A switch blade on an outdoor power line is locked shut by a hooked latch. This part keeps the latch engaged and returns it after each release.

- Volume: 3,000 a year, one per switch.
- Datum: the latch's pivot axis, at mid-thickness of its 5 mm plate.
- Pivot: a 12 mm sleeve surrounds it. Beside the latch, the space along the sleeve runs from 2.5 mm to a blade bar at 15.8 mm.
- Latch: the hook points square to the blade. Its straight back edge lies 14 mm from the axis, on the blade's hinge side. Push on this edge, toward the blade's tip, at least 25 mm out along the hook; nearer in, a pull ring fouls the swing.
- Anchor: a fixed 8 mm pin, parallel to the pivot and 33 mm toward the hinge, spans the space.
- Torque: about 0.25 N m at rest, and at most 0.4 N m when the latch has swung 20° away, so that the blade still shuts with one push.
- Rain and polluted air; no adjustment at assembly.

A torsion spring fits round the sleeve and needs no fixings: one leg bears on the pin, the other on the hook. It is coiled from 1.6 mm stainless spring wire, which needs no coating outdoors.

- **Torque:** the coil has a 15 mm mean diameter and 4.4 turns; the legs' bending makes that about 4.9. Fitted 55° (0.96 rad) wound up, it gives 190,000 × 1.6⁴ / (64 × 15 × 4.9) × 0.96 ≈ 250 N mm. The 20° swing raises this only to about 350 N mm, because most of the winding is already there.
- **Stress:** 32 × 350 / (π × 1.6³) × 1.09 for curvature ≈ 950 MPa, about half the strength of hard-drawn wire.
- **Clearance:** the swing winds the coil tighter, so its 13.4 mm bore leaves 0.7 mm all round the sleeve at rest. The coil is 9.6 mm long in a 13.3 mm space.
- **Hook leg:** its end turns across the latch's edge 27.5 mm out, clear of the ring. It runs 2.5 mm past the far face, so it cannot easily slip off.
- **Pin leg:** it runs 4 mm beyond its contact point.

The part in CadQuery (millimetres):

```python
"""Latch spring, drawn as fitted: wound up by 55 degrees. Coil it with 55 degrees less wind, about 15.5 in mean diameter."""

from math import acos, atan2, cos, degrees, radians, sin
import cadquery as cq

LIMIT_AT = 213
LATCH_AT = 246
PIN_D = 8
HOOK_BACK = -14
WIRE_D, COIL_R, COIL_PITCH, COIL_TURNS = 1.6, 7.5, 1.8, 4  # the coil lies between the bars
TANG_X, TANG_L, TANG_R, LEG_PAST = -27.5, 5, 2.5, 4
SPRING_Z = 5
TANG = cq.Vector(TANG_X, HOOK_BACK - WIRE_D / 2, 0)
COIL_START = degrees(atan2(TANG.y, TANG.x) - acos(COIL_R / TANG.Length))
COIL_END = degrees(acos((COIL_R + (PIN_D + WIRE_D) / 2) / (LATCH_AT - LIMIT_AT))) - 90
COIL_WRAP = 360 * COIL_TURNS + (COIL_START - COIL_END) % 360
LEG_L = (LATCH_AT - LIMIT_AT) * cos(radians(COIL_END)) + LEG_PAST


def spring_path():
    helix = cq.Wire.makeHelix(
        COIL_PITCH, COIL_PITCH * COIL_WRAP / 360, COIL_R, cq.Vector(0, 0, SPRING_Z), lefthand=True
    )
    coil = helix.rotate(cq.Vector(0, 0, 0), cq.Vector(0, 0, 1), COIL_START).Edges()[0]
    coil_in, coil_out = coil.startPoint(), coil.endPoint()

    up = cq.Vector(0, 0, 1)
    corner = TANG + up * SPRING_Z
    bend_in = corner - up * TANG_R
    bend_out = corner + (coil_in - corner).normalized() * TANG_R
    end = radians(COIL_END)
    leg = cq.Vector(sin(end), -cos(end), 0) * LEG_L

    return cq.Wire.assembleEdges(
        [
            cq.Edge.makeLine(TANG - up * TANG_L, bend_in),
            cq.Edge.makeTangentArc(bend_in, up, bend_out),
            cq.Edge.makeLine(bend_out, coil_in),
            coil,
            cq.Edge.makeLine(coil_out, coil_out + leg),
        ]
    )


path = spring_path()
result = (
    cq.Workplane("XY", origin=(TANG.x, TANG.y, -TANG_L))
    .circle(WIRE_D / 2)
    .sweep(path, isFrenet=True, transition="transformed")
)
```
